Each landing leg of a drone carries a small accessory plate that stands off from the strut. Four of these parts hold one plate, two plates to an aircraft, so 480 are needed a year.

- From the strut's axis, the clamp's flat seat is at 18 mm and the plate's inner face at 78 mm.
- An M4 screw runs through each part, from the plate into the clamp. Allow 2 kN of clamping force.
- The seat is 10 mm wide, with the screw on its middle. Along the seat, the screw is 4.5 mm from the end, where the edge is rounded to 1 mm.
- It stays outdoors on the leg and should add little weight.

The part only has to keep a distance under a screw's clamp, so it is a length of tube: 60 mm, the gap between seat and plate. I choose 8 mm outside diameter, which leaves 1 mm to spare on each side of the 10 mm seat. Toward the seat's end the flat stops 3.5 mm from the screw, so there the tube overhangs the rounded edge by 0.5 mm and loses 1.3 mm² of its footing.

A 1.5 mm wall leaves a 5 mm bore, an easy fit over the M4 screw. Its section is 30.6 mm², so 2 kN of clamp gives 65 MPa, and 68 MPa on the 29.3 mm² that rest on the seat, well within 6061-T6. A thicker wall would only add weight.

Stock tube sawn to length needs no machining, which suits 480 a year. The cut must be square, since all four ends set the plate's angle. Anodising protects it outdoors.

The model, in FreeCAD:

```python
"""Spacer. It runs along z from the clamp's seat at z = 0, 18 mm from the strut's axis, to the plate."""

import FreeCAD as App
import Part
from FreeCAD import Vector

SPACER_D = 8
SPACER_WALL = 1.5
SPACER_L = 60

outer = Part.makeCylinder(SPACER_D / 2, SPACER_L)
bore = Part.makeCylinder(SPACER_D / 2 - SPACER_WALL, SPACER_L)

result = outer.cut(bore)
Part.show(result)
```
